Seven cables leave the rear of a robot's cabinet through plugs, and this removable panel holds their sockets. The sockets have M25 necks 12 mm long, 32 mm collars, and nuts 32 mm across flats; the plugs' coupling rings are 30 mm wide and are turned by hand. Some carry 220 V, so the panel needs an M6 earth screw.

It closes the space from the floor plate's top up to the next panel, 239 mm higher. Two welded posts, 40 mm square, stand with outer side faces 263 mm from the cabinet's middle and rear faces 3.5 mm inside the cabinet's rear plane. M4 threads in their side faces lie 50 and 188 mm above the floor plate, 23.5 mm in from that plane. The frame may be 1 mm out; shims up to 1 mm thick, stuck on the posts at these threads, are peeled to suit. We make 150 cabinets a year.

A flat face with two folded ends is enough: 1.5 mm DC01, laser-cut, bent and powder coated, 531 mm wide and 238 mm high. The ends return 37 mm round the posts and stand 1 mm off them, to allow for the welded frame. Four 5.5 mm holes take the M4 screws with 0.75 mm of play each way, and none of these four shows at the rear.

The seven 25.3 mm holes stand in one row at a pitch of 60 mm. That leaves 30 mm between coupling rings, enough for fingers, and the end nuts clear the posts by over 20 mm. The row is high on the panel, 186 mm up, so the cables can bend down outside. The earth hole lies below one end of the row. Round it the inner face is masked from the powder, so that the earth wire's lug sits on bare steel. The long edges are left flat, so the face gives a little when a plug is pushed home.

The model, in CadQuery:

```python
"""Socket panel. x = y = 0 is the cabinet's middle, and z = 0 the floor plate's top.
The face is drawn at -y; the panel is turned half round about z to stand at the cabinet's rear, which is at +y."""

import cadquery as cq

INCH = 25.4
TRIPOD = round(3 / 8 * INCH, 3)  # 3/8-16 UNC, the tripod thread of ISO 1222
CLEARANCE = {3: 3.4, 4: 4.5, 5: 5.5, 6: 6.6, 8: 9, 10: 11, TRIPOD: 10.2}
COVER_HOLE = 5.5
CABINET_W = 740
CABINET_D = 610
SIDE_COVER_W = 104
SHEET_T = 1.5
PLATE_T = 12
PANEL_GAP = 1
CASTER_H = 102
FLOOR_TOP = CASTER_H + PLATE_T
PANEL_X = CABINET_W / 2 - SIDE_COVER_W - PANEL_GAP / 2
PANEL_H, PANEL_RETURN, PANEL_SCREW_Z = 238, 37, (50, 188)
POST_Y = 281.5
GLAND_M = 25
LINKS = (  # the plugged cables that leave the robot's cabinet: kind of plug, source, place on its terminal strip
    ("Power", "Mains unit", 24), ("Signal", "Safety relay", 44), ("Network", "System controller", 56),  # to the positioner: 220 V, safe torque off, servo bus
    ("Power", "Mains unit", 4), ("Signal", "Safety relay", 28), ("Network", "System controller", 40), ("Signal", "System controller", 20),  # to the desk: 220 V, stop and reset, Ethernet, buttons
)
SOCKET_PITCH = 60
SOCKET_Z = 300
PANEL_EARTH_AT = (190, 240)


def panel_section():
    """A light panel in plan, with returns that wrap the posts."""
    y = -CABINET_D / 2
    inside = (
        cq.Workplane("XY", origin=(0, y + SHEET_T, 0))
        .box(2 * (PANEL_X - SHEET_T), PANEL_RETURN - SHEET_T, PANEL_H, centered=(True, False, False))
        .edges("|Z and <Y")
        .fillet(SHEET_T)
    )
    return (
        cq.Workplane("XY", origin=(0, y, 0))
        .box(2 * PANEL_X, PANEL_RETURN, PANEL_H, centered=(True, False, False))
        .edges("|Z and <Y")
        .fillet(2 * SHEET_T)
        .cut(inside)
    )


def link_spots():
    """The sockets on a panel's face."""
    return [(SOCKET_PITCH * (k - len(LINKS) // 2), SOCKET_Z - FLOOR_TOP) for k in range(len(LINKS))]


def make_panel(sockets=False):
    part = (
        panel_section()
        .copyWorkplane(cq.Workplane("YZ", origin=(PANEL_X, 0, 0)))
        .pushPoints([(-POST_Y, z) for z in PANEL_SCREW_Z])
        .circle(COVER_HOLE / 2)
        .cutBlind(-2 * PANEL_X)
    )
    if sockets:
        face = cq.Workplane("XZ", origin=(0, -CABINET_D / 2, 0))
        part = (
            part.copyWorkplane(face)
            .pushPoints(link_spots())
            .circle((GLAND_M + 0.3) / 2)
            .cutBlind(-SHEET_T)
            .copyWorkplane(face)
            .pushPoints([(-PANEL_EARTH_AT[0], PANEL_EARTH_AT[1] - FLOOR_TOP)])
            .circle(CLEARANCE[6] / 2)
            .cutBlind(-SHEET_T)
        )
    return part


result = make_panel(True)
```
